A switch with a plastic housing, 168 mm wide, is to be screwed to a flat cabinet plate. Design the foot for its four corners: one shape for all, 40,000 a year.

Each foot sits on the flat back of the housing. There a 3.5 mm tapping screw, with a head 6.6 mm in diameter and 2.9 high, enters a pilot hole 5.5 mm in from the side face. Beside it runs a ledge, 1.2 mm high and parallel to the foot, 4.85 mm from the screw's centre and reaching at least 3.5 mm either way. The M5 screw to the plate belongs 9.5 mm outside the side face, level with the first one, which makes the pattern 187 × 86.6 mm. Allow for about 1 mm of error in the drilled width either way.

The handle can put 10 N m into the switch. Over four feet, 103 mm from the centre, that is 24 N each, and the weight of 1.8 kg adds 4.4 N. The cabinet is dry.

One tapping screw alone would let the foot swivel, so its straight edge lies 0.1 mm from the housing's ledge: the strip is 9.5 mm wide, 4.75 to each side of the screw.

The foot is stepped. The inner part lies on the housing and the outer part on the plate, 4.95 mm behind the housing. The screw head ends at 1.5 + 2.9 = 4.4 mm, so it clears the plate by 0.55. A flat foot would stand on the head.

The M5 slot is 5.3 × 7 mm with its length across the switch, which gives the screw 1 mm either way. It lies 15 mm from the tapping screw.

It is stamped from 1.5 mm mild steel and zinc plated. The weakest section is at the 3.7 mm screw hole. With handle load and weight taken together, 29 N × 15 mm × 4.75 mm / 101 mm⁴ = 20 MPa, far below yield. The foot is symmetrical about its length, so one shape fits all four corners.

The model, in CadQuery:

```python
"""Foot."""

import math

import cadquery as cq

SCREW_D = 3.5
FOOT_T = 1.5
FOOT_R = 1
FOOT_W = 9.5
FOOT_SLOT = (-15, 7, 5.3)
FOOT = [(5, 0.75), (-6, 0.75), (-9, 4.2), (-20.5, 4.2)]

(x0, z0), (x1, z1), (x2, z2), (x3, z3) = FOOT
half = FOOT_T / 2
bend = math.atan2(z2 - z1, x1 - x2)
shift = half * math.tan(bend / 2)

# corners of the bent strip, inside and outside of each bend
inside = [(x1 + shift, z1 + half), (x2 - shift, z2 - half)]
outside = [(x1 - shift, z1 - half), (x2 + shift, z2 + half)]


def bend_edges(corners):
    """Selects the edges across the strip at two corners of its section."""
    a, b = [cq.selectors.NearestToPointSelector((x, 0, z)) for x, z in corners]
    return a + b


foot = (
    cq.Workplane("XZ")
    .polyline(
        [
            (x0, z0 - half),
            (x0, z0 + half),
            inside[0],
            outside[1],
            (x3, z3 + half),
            (x3, z3 - half),
            inside[1],
            outside[0],
        ]
    )
    .close()
    .extrude(FOOT_W / 2, both=True)
)
foot = foot.edges("|Y").edges(bend_edges(inside)).fillet(FOOT_R)
foot = foot.edges("|Y").edges(bend_edges(outside)).fillet(FOOT_R + FOOT_T)

screw_hole = cq.Workplane("XY").circle((SCREW_D + 0.2) / 2).extrude(6)
slot = (
    cq.Workplane("XY")
    .center(FOOT_SLOT[0], 0)
    .slot2D(*FOOT_SLOT[1:])
    .extrude(6)
)
foot = foot.cut(screw_hole).cut(slot)
foot = foot.edges("|Z").edges("<X").chamfer(0.6)

result = foot
```
